- Locks the height-adjustable guide post of a band saw by drawing a pressure plate against it. The operator turns it from behind the head; half a turn must free the post.
- Datum: the rear face of a 10 mm washer (10.5 x 20 x 2) on the back of the post's housing.
- In front: an 11 mm hole through the housing, then the plate, from 42 to 52 mm ahead, tapped M10.
- Behind: 22 mm holes through rail and sheet, up to 17 mm back.
- Knob: 62 mm across, M10 bush 18 mm deep, with a 3 mm cross hole 8 mm from its front. A lamp bracket, 20 mm from the knob's outline, reaches 85 mm back; fingers need room behind it.
- Load: 150 N of feed, 368 mm below a housing 125 mm high, through the plate's leverage of 2.2: 150 x 368/125 x 2.2 = about 1 kN.
- Oil mist and chips; 400 a year.

The screw only pulls, and 1 kN is little for M10: over a core of 52 mm² it is 19 MPa. It takes about 0.2 x 1,000 x 0.010 = 2 N m, which is 65 N at the knob's rim.

I start from 16 mm bright C45 bar and turn only the ends. The bar's own diameter makes the shoulder that bears on the washer, and it passes the 22 mm holes with 3 mm to spare all round.

The front end is 10 mm in diameter and 54 mm long, so its tip comes 2 mm through the plate. Its thread is 24 mm long, which leaves 12 mm behind the plate for drawing it in.

The thick part is 121 mm long. That puts the whole knob behind the lamp bracket, where fingers can close round it.

The rear M10 thread is 16 mm long, with a relief groove at the shoulder. A 3 mm cross hole takes a pin through the knob; without it, undoing the lock could unscrew the knob instead. The finish is blackened.

The part in FreeCAD (millimetres):

```python
"""Lock screw."""

import math
import FreeCAD as App
import Part
from FreeCAD import Vector

LEFT = Vector(0, 1, 0)
UP = Vector(0, 0, 1)
DOWN = Vector(0, 0, -1)
PITCH = {3: 0.5, 4: 0.7, 5: 0.8, 6: 1, 8: 1.25, 10: 1.5, 12: 1.75, 16: 2}
WASHER = {5: (5.3, 10, 1), 6: (6.4, 12, 1.6), 8: (8.4, 16, 1.6), 10: (10.5, 20, 2), 16: (17, 30, 3)}  # ISO 7089
SMALL_CENTRE = 2.5
PLATE = 4
HEAD_DEEP = 160
RAIL_T = 15
RAIL_X = HEAD_DEEP - PLATE - RAIL_T
POST_X = 101
LOCK_KNOB_X = 264
FACE_T = 10
LOCK_THREADS = (24, 16)
LOCK_PIN_AT = 8
LOCK_TIP, LOCK_SHOULDER = POST_X - FACE_T - 2 - RAIL_X - WASHER[10][2], LOCK_KNOB_X - RAIL_X - WASHER[10][2]


def thread_relief(d, pitch=None):
    """Diameter and width of the groove in which a thread ends at a shoulder."""
    pitch = pitch or PITCH[d]
    return round(d - 1.5 * pitch, 1), max(2, 2 * pitch - 0.5)


def turned(corners):
    """Corners (radius, z) revolved about z."""
    points = [Vector(r, 0, z) for r, z in corners]
    return Part.Face(Part.makePolygon(points + points[:1])).revolve(Vector(0, 0, 0), UP, 360)


def centre_holes(deep, z0, z1):
    radius = deep * math.tan(math.radians(30))
    return [Part.makeCone(radius, 0, deep, Vector(0, 0, z), way) for z, way in ((z0, UP), (z1, DOWN))]


(neck, relief), tip, end, last = thread_relief(10), LOCK_TIP, LOCK_SHOULDER, LOCK_SHOULDER + LOCK_THREADS[1]
# its shoulder at z = 0 draws the pressure plate against the post
screw = turned([(0, tip), (4, tip), (5, tip + 1), (5, 0), (7.5, 0), (8, 0.5), (8, end - 0.5), (7.5, end), (neck / 2, end), (neck / 2, end + relief), (5, end + relief), (5, last - 1), (4, last), (0, last)])
for hole in centre_holes(SMALL_CENTRE, tip, last):
    screw = screw.cut(hole)
screw = screw.cut(Part.makeCylinder(3 / 2, 10, Vector(0, -5, end + LOCK_PIN_AT), LEFT))  # the knob is pinned, so that it undoes the screw

result = screw
Part.show(result)
```
